Four rods hold the two end plates of a small tube pump apart and in line. With 150 pumps a year, that is 600 rods.

- The plates' inner faces are 48 mm apart. Each has four seats, 8 mm in diameter and 2 mm deep.
- An M4 screw comes through each plate on the seat's axis and reaches 8 mm past the seat's floor.
- Two of the rods are also pivots: four levers with 8.2 mm holes swing side by side on each. With every spring at its tightest the levers pull with 24.5 N each, 98 N in all, spread along the rod.
- The levers are moved by hand, a few times a month.
- Pump liquids are acidic, and a tube may leak.

Bright aluminium bar of 8 mm already has the diameter that seats and levers need, so only the ends are worked: sawn, faced, chamfered and tapped, then anodised. The anodising stands a splash of acid that is soon rinsed off, but not acid left on it: below about pH 4 it dissolves, and then the aluminium does. So the pump's instructions must say that a leak is rinsed off with water and dried at once, and that a pitted rod is replaced.

The length is 48 + 2 x 2 = 52 mm. Facing sets it, and with it the spacing of the plates. The ends fill their seats, so the seats line up the plates and the screws only pull.

Each M4 thread is 9.5 mm deep, 1.5 mm more than the screw reaches, so the screw can't bottom before the plate is tight. The tap drill goes 2.1 mm deeper.

As a pivot the rod bends under 98 N over 48 mm: 98 x 48 / 8 = 588 N mm on a section of 50 mm³, or 12 MPa. That is far below what the alloy bears, so all four rods can be alike. The 0.4 mm chamfers lead the ends into seats and levers.

The part in FreeCAD (millimetres):

```python
"""Tie rod."""

import FreeCAD as App
import Part
from FreeCAD import Vector

UP, DOWN = Vector(0, 0, 1), Vector(0, 0, -1)
PITCH = {2: 0.4, 2.5: 0.45, 3: 0.5, 4: 0.7, 5: 0.8, 6: 1}
PUMP_GAP = 48
TIE_D = 8
TIE_SEAT = 2
TIE_THREAD = 9.5
EDGE = 0.4


def post(d, low, high):
    return Part.makeCylinder(d / 2, high - low, Vector(0, 0, low))


def bore(body, places, d, depth):
    return body.cut([Part.makeCylinder(d / 2, depth, point, way * -1) for point, way in places])


def tapped(body, places, d, depth):
    """A blind thread with its tap drill three pitches deeper."""
    body = bore(body, places, d, depth)
    return bore(body, places, d - PITCH[d], depth + 3 * PITCH[d])


ends = (-TIE_SEAT, PUMP_GAP + TIE_SEAT)
rod = post(TIE_D, *ends)
rod = rod.makeChamfer(EDGE, [e for e in rod.Edges if isinstance(e.Curve, Part.Circle)])
rod = tapped(rod, [(Vector(0, 0, ends[1]), UP), (Vector(0, 0, ends[0]), DOWN)], 4, TIE_THREAD)

result = rod
Part.show(result)
```
